High on the front of a robot's cabinet, a panel frames the depth camera and carries a lit border. Datum: centre line, the border's lower edge, and the plane on which the border lies.

- Border: a light guide 7 wide and 4 thick along the bottom and both sides, 166 wide outside at the bottom and 192 at the top.
- Eight LEDs light it from behind, 20 apart, at height 3.5.
- Opening in the cabinet's skin: 167 wide at height -0.5, 193 at 86.5, open at the top. The skin's inside lies at least 1.2 in front of the datum plane.
- Camera: 86 wide, lower edge at 65, reaching the top.
- Two brackets are bonded to the back at x = ±62.
- Wiped daily with disinfectant. 200 a year.

The panel needs two levels: a ledge behind the skin that carries the light guide, and a raised field inside it. Both are routed from one 6.35 mm ABS sheet, which needs no tool at 200 a year and bonds well to light guide and brackets.

The ledge is 3 mm thick and reaches 7 mm beyond the guide, so it laps behind the skin and no gap shows. The field stands 3.35 mm forward, 0.65 mm lower than the guide, with 0.3 mm of play round it.

Eight holes of 4.5 mm let the LEDs shine into the guide's lower run.

The camera's window is 86.8 mm wide, 0.4 mm clear on each side. It starts just below the camera and is open at the top, since the camera reaches that high.

CAD program (CadQuery, mm):

```python
"""Sensor panel."""

import cadquery as cq

DECK_T = 4.76
WALL = 3
TOP_Z = 911.5
SHELL_TOP = 939.5
TOP_TOP = TOP_Z + DECK_T
PANEL_Z = 853
PANEL_LOW_HALF = 83
PANEL_TOP_HALF = 96
GUIDE_W = 7
PANEL_T = 6.35
PANEL_RIM = 7
STATUS_Z = PANEL_Z + GUIDE_W / 2
LED_HOLE = 4.5
LED_HOLES = [(20 * k - 70, STATUS_Z) for k in range(8)]
CAMERA_W = 86


def panel_outline(grow=0.0, top=SHELL_TOP):
    """The tapered field of the sensor panel, to the outside of its light guide."""
    slope = (PANEL_TOP_HALF - PANEL_LOW_HALF) / (SHELL_TOP - PANEL_Z)
    low, high = PANEL_LOW_HALF + grow - slope * grow, PANEL_LOW_HALF + grow + slope * (top - PANEL_Z)
    points = [(-low, PANEL_Z - grow), (low, PANEL_Z - grow), (high, top), (-high, top)]
    return (
        cq.Sketch()
        .polygon(points + points[:1])
        .vertices("<Y")
        .fillet(max(6 + grow, 1))
        .reset()
    )


def panel_field():
    """What shows inside the light guide."""
    return panel_outline(-GUIDE_W - 0.3)


def panel_blank():
    """A sensor panel, lying on its back: y is the height above the floor, z = 0 the light guide's seat."""
    field = cq.Workplane("XY").placeSketch(panel_field()).extrude(PANEL_T - WALL)
    return (
        cq.Workplane("XY")
        .placeSketch(panel_outline(PANEL_RIM))
        .extrude(-WALL)
        .union(field)
        .pushPoints(LED_HOLES)
        .hole(LED_HOLE)
    )


def camera_window():
    return (
        cq.Workplane("XY")
        .box(CAMERA_W + 0.8, 34, 2 * PANEL_T, centered=(True, False, True))
        .edges("|Z")
        .fillet(2.9)
        .translate((0, TOP_TOP - 0.4, 0))
    )


result = panel_blank().cut(camera_window())
```
